The battery of a drone rides above its frame and is changed many times a day. This part carries it. Datum: the frame's centre.

- Battery: 178 × 66 × 62 mm, 1.36 kg, soft-skinned, lying along x with its middle 3 mm off centre. A 2 mm foam pad goes under it.
- Two hook-and-loop straps, 20 mm wide and 1.5 mm thick, go round battery and tray.
- Support: four posts, 5 mm across, with M3 threads at (±80, ±24). The battery covers these points, so nothing may stand up into it.
- Electronics and leads lie underneath.
- Room: 240 × 150 mm.
- Worst load: a 3 g landing, 40 N downwards.
- Outdoors; keep it light.
- 150 a year.

The battery needs a flat bed a little larger than itself: 192 × 92 mm, routed from 2 mm woven carbon laminate, for which phenolic laminate stands in the parts list.

The battery lies over the four fixing points, so their holes are countersunk to 6 mm. An M3 head to ISO 10642 measures up to 6.72 mm to its sharp edge, so it stands up to (6.72 − 6) / 2 = 0.36 mm proud; the battery, 2 mm up on its pad, clears it.

Each strap passes through a pair of 24 × 3 mm slots, at x = ±37 and y = ±40. Their inner edges are 38.5 mm from the centre line, just outside the battery's 33 mm, so the straps pull down close to its sides. Outside the slots 4.5 mm of tray remains.

Three 30 × 40 mm windows save weight where the tray does little. At the middle 52 mm of width is left. With 40 N spread over the 160 mm between posts, the moment is 800 N·mm and the stress 23 MPa.

The model, in CadQuery:

```python
"""Battery tray. The origin is on its underside, above the frame's centre; z points up, to the battery."""

import cadquery as cq

PLATE_T = 2
M3_CLEAR = 3.2
TRAY, TRAY_R = (192, 92), 5
TRAY_POSTS = (160, 48)
TRAY_WINDOW, TRAY_WINDOW_PITCH = (30, 40), 44
STRAP_X = 37
STRAP_SLOT_Y = 40
STRAP_SLOT = (24, 3)
TRAY_SINK = 6


def corners(size):
    return [(i * size[0] / 2, j * size[1] / 2) for i in (1, -1) for j in (1, -1)]


windows = (
    cq.Workplane("XY")
    .rarray(TRAY_WINDOW_PITCH, 1, 3, 1)
    .rect(*TRAY_WINDOW)
    .extrude(PLATE_T)
    .edges("|Z")
    .fillet(TRAY_R)
)

tray = (
    cq.Workplane("XY")
    .rect(*TRAY)
    .extrude(PLATE_T)
    .edges("|Z")
    .fillet(TRAY_R)
    .cut(windows)
    .faces(">Z")
    .workplane(origin=(0, 0, PLATE_T))
    .rarray(2 * STRAP_X, 2 * STRAP_SLOT_Y, 2, 2)
    .slot2D(*STRAP_SLOT)
    .cutThruAll()
    .faces(">Z")
    .workplane(origin=(0, 0, PLATE_T))
    .pushPoints(corners(TRAY_POSTS))
    .cskHole(M3_CLEAR, TRAY_SINK, 90)
)

result = tray
```
